On the nose of a quadcopter, one part is to hold a satellite receiver and an action camera above the pilot's camera. Datum: the deck's surface under the action camera's bolt, +y to the tail, in mm.

- Deck with M2 threads at (±11, 10) and (±11, -4). It has a slot 20 wide, open to the front, from y = -11.
- Pilot's camera, 19 wide, tilting in that slot about y = -27, z = -11. Its lens rises to z = 3.4 and needs a free view ahead.
- Receiver: antenna 18 x 18 x 4 on a board 20 x 20 x 3, wired from below. It must face the sky while the aircraft flies about 12° nose down.
- Action camera, 160 g, on a foot of two 3 mm fingers, 15 mm round, with an M5 bolt whose head and nut are 10 across. A hard landing gives 16 N, 30 above the bolt.
- 400 a year.

An arch, a tilted pocket and a fork in one piece would need several slides in a mould. At 400 a year it is printed in PA12 powder, without supports.

The receiver's pocket leans back 12°, so it lies level in forward flight. The receiver goes in from below, the antenna through an 18.4 mm opening and the board into a 20.4 mm one, and is glued to the 1 mm ledge between them, since nothing else keeps it from dropping out. In front, an arch 20 mm wide and 5.5 mm high clears the lens by 2.1 mm, with a 1.4 mm brow round it.

The fork has three 3 mm fingers with 3.3 mm gaps. Its bolt sits 7.6 mm up, and the floor between the fingers is cut away so that the round foot can turn.

The bolt's head passes only 0.1 mm above the 2.5 mm base, so the four M2 screws are countersunk flush. A hard landing loads each of two with 16 x 37.6 / 14 / 2 = 21 N.

The model, in CadQuery:

```python
"""GPS mount, built from the brief's datum. The constants in y count from the aircraft's middle, and GPS_Z from the ground."""

import cadquery as cq

TUBE = 20
FOOT_H = 16  # ground to the underside of the arms' tubes, which carry the deck
PLATE_T = 3
Z_ROOF = FOOT_H + TUBE
Z_DECK = Z_ROOF + PLATE_T
NOTCH_X = 10
NOTCH_Y = -103
M5_CLEAR = 5.3
GPS_Y = -113.7
GPS_Z = 49
GPS_TILT = 12
PATCH = 18
PATCH_T = 4
GPS_SIZE = 20
MOUNT_W, MOUNT_T, MOUNT_BACK, MOUNT_FRONT, CASE_W, ARCH_H, BROW = 28, 2.5, -78.5, -126.5, 24, 5.5, 1.4
FORK_Y, FORK_Z, FORK_D, FINGER_T, FINGER_PITCH = -92, 7.6, 15, 3, 6.3  # action camera fork, M5 bolt
MOUNT_SCREWS, MOUNT_SINK = [(11, -82), (11, -96)], 4.5  # ISO 10642 M2, flush, so that the head and nut of the M5 bolt pass over them
MOUNT_HOLE = 2.4  # ISO 273 medium


def both_sides(*points):
    return [(sx * x, y) for x, y in points for sx in (-1, 1)]


def rounded_rect(width, height, radius):
    return cq.Sketch().rect(width, height).vertices().fillet(radius)


GPS_PLANE = cq.Plane(cq.Location((0, GPS_Y - FORK_Y, GPS_Z - Z_DECK), (-GPS_TILT, 0, 0)))  # the patch's face, from the foot of the fork

back, front, notch = MOUNT_BACK - FORK_Y, MOUNT_FRONT - FORK_Y, NOTCH_Y - FORK_Y
above = cq.Workplane("XY").box(100, 100, 50, centered=(True, True, False))

case = (
    cq.Workplane(GPS_PLANE)
    .workplane(offset=-20.3)
    .placeSketch(rounded_rect(CASE_W, CASE_W, 2))
    .extrude(20)
    .faces(cq.selectors.DirectionMinMaxSelector(GPS_PLANE.zDir, True))
    .edges()
    .chamfer(0.8)
    .intersect(above.translate((0, front + 50, 0)))
)

rear_plate = (
    cq.Workplane("XY", origin=(0, (back + notch - 2) / 2, 0))
    .placeSketch(rounded_rect(MOUNT_W, back - notch + 2, 3))
    .extrude(MOUNT_T)
)
front_plate = (
    cq.Workplane("XY", origin=(0, (front + 2 + notch) / 2 + 1, 0))
    .placeSketch(rounded_rect(MOUNT_W - 1, notch - front, 2.5))
    .extrude(MOUNT_T)
)
recess = (
    cq.Workplane("XY", origin=(0, 1, MOUNT_T))
    .placeSketch(rounded_rect(2 * FINGER_PITCH + FINGER_T + 0.8, FORK_D + 4, 1))
    .extrude(-1)
)
mount = rear_plate.union(front_plate).union(case).cut(recess)

finger = (
    cq.Workplane("YZ", origin=(-FINGER_T / 2, 0, 0))
    .moveTo(-FORK_D / 2, 0)
    .lineTo(FORK_D / 2, 0)
    .lineTo(FORK_D / 2, FORK_Z)
    .threePointArc((0, FORK_Z + FORK_D / 2), (-FORK_D / 2, FORK_Z))
    .close()
    .pushPoints([(0, FORK_Z)])
    .circle(M5_CLEAR / 2)
    .extrude(FINGER_T)
)
for k in (-1, 0, 1):
    mount = mount.union(finger.translate((k * FINGER_PITCH, 0, 0)))

gaps = (
    cq.Workplane("XY")
    .pushPoints(both_sides((FINGER_PITCH / 2, 0)))
    .box(FINGER_PITCH - FINGER_T, FORK_D, MOUNT_T, centered=(True, True, False))
)
patch = cq.Workplane(GPS_PLANE).rect(PATCH + 0.4, PATCH + 0.4).extrude(-PATCH_T)
gps = (
    cq.Workplane(GPS_PLANE)
    .workplane(offset=-PATCH_T)
    .rect(GPS_SIZE + 0.4, GPS_SIZE + 0.4)
    .extrude(-20)
)
mount = mount.cut(gaps).cut(patch).cut(gps)

# the arch over the camera, and its brow
brow = (
    cq.Workplane("XZ", origin=(0, front, 0))
    .placeSketch(rounded_rect(2 * (NOTCH_X + BROW), 2 * (ARCH_H + BROW), 3 + BROW))
    .extrude(BROW)
    .intersect(above)
)
arch = (
    cq.Workplane("XZ", origin=(0, front - BROW, 0))
    .placeSketch(rounded_rect(2 * NOTCH_X, 2 * ARCH_H, 3))
    .extrude(-6 - BROW)
)
mount = mount.union(brow).cut(arch)

result = (
    mount.copyWorkplane(cq.Workplane("XY", origin=(0, 0, MOUNT_T)))
    .pushPoints([(x, y - FORK_Y) for x, y in both_sides(*MOUNT_SCREWS)])
    .cskHole(MOUNT_HOLE, MOUNT_SINK, 90)
)
```
